- An open tray in which a receiver and speed controller is potted in clear resin, inside a model airboat.
- Datum: the board's centre.
- Board: 52 × 32 × 1.6 mm, with 2.5 mm holes at (−22.5, 11.5) and (22.5, −11.5). Solder pins stand 1.5 mm out below it.
- Resin covers the board by 6.5 mm; only the sockets and an aerial lead stand out.
- Sockets in a row at y 10.5, x −14.3, −1.8 and 18. Plugs are pushed straight down on them by hand; allow 30 N.
- Stuck to a flat hull floor by foam tape, 48 × 27 mm.
- Must come out through a hatch of 92 × 60 mm.
- Damp air, some spilt water. 5,000 a year.

Resin does the sealing, so the case only has to hold the board at the right height until it sets. A plain open ABS moulding does that: 56 × 36 × 12 mm with 1.2 mm walls, parted at its rim.

Six posts carry the board 3.5 mm above the underside. That leaves 0.8 mm between the solder pins and the floor. About 0.65 mm round the board's edge lets the resin run underneath.

Two of the posts have pegs that enter the board's holes, and two match them at the other corners. The last two, at (9, 5.5) and (−7, 5.5), stand near the sockets and take the push of the plugs. Even 30 N on a single 1.8 mm post is only 12 MPa.

The resin's surface lies at 11.6 mm, so the rim stands 0.4 mm above it.

CAD program (CadQuery, mm):

```python
"""Receiver case. The origin lies on its underside, below the board's centre."""

from math import radians, tan
import cadquery as cq

DRAFT = 1
CASE_L = 56
CASE_W = 36
CASE_H = 12
CASE_WALL = 1.2
BOARD_T = 1.6
BOARD_SEAT = 3.5
BOARD_HOLES, BOARD_HOLE_D = ((-22.5, 11.5), (22.5, -11.5)), 2.5
SOCKET_PROPS = ((9, 5.5), (-7, 5.5))  # posts that take the push of the plugs


def slope(angle):
    return tan(radians(angle))


def rod(a, b, d, end_d):
    """A round bar from a to b, tapered to its end diameter."""
    a, b = cq.Vector(a), cq.Vector(b)
    return cq.Solid.makeCone(d / 2, end_d / 2, (b - a).Length, a, b - a)


def boss(x, y, root, tip, d):
    """An upright drafted boss, d across at its tip."""
    return rod((x, y, root), (x, y, tip), d + 2 * abs(tip - root) * slope(DRAFT), d)


posts = [*BOARD_HOLES, *[(x, -y) for x, y in BOARD_HOLES], *SOCKET_PROPS]
part = (
    cq.Workplane("XY", origin=(0, 0, CASE_H))
    .rect(CASE_L - 2 * 3, CASE_W - 2 * 3)
    .offset2D(3)
    .extrude(-CASE_H, taper=DRAFT)
)
cavity = (
    cq.Workplane("XY", origin=(0, 0, CASE_H))
    .rect(CASE_L - 2 * 3, CASE_W - 2 * 3)
    .offset2D(3 - CASE_WALL)
    .extrude(CASE_WALL - CASE_H, taper=DRAFT)
)
part = part.cut(cavity)

for x, y in posts:
    d = BOARD_HOLE_D + 1 if (x, y) in BOARD_HOLES else 1.8
    part = part.union(boss(x, y, CASE_WALL, BOARD_SEAT, d))

# pegs
for x, y in BOARD_HOLES:
    part = part.union(
        rod((x, y, BOARD_SEAT), (x, y, BOARD_SEAT + BOARD_T + 0.5), BOARD_HOLE_D - 0.1, BOARD_HOLE_D - 0.5)
    )

result = part
```
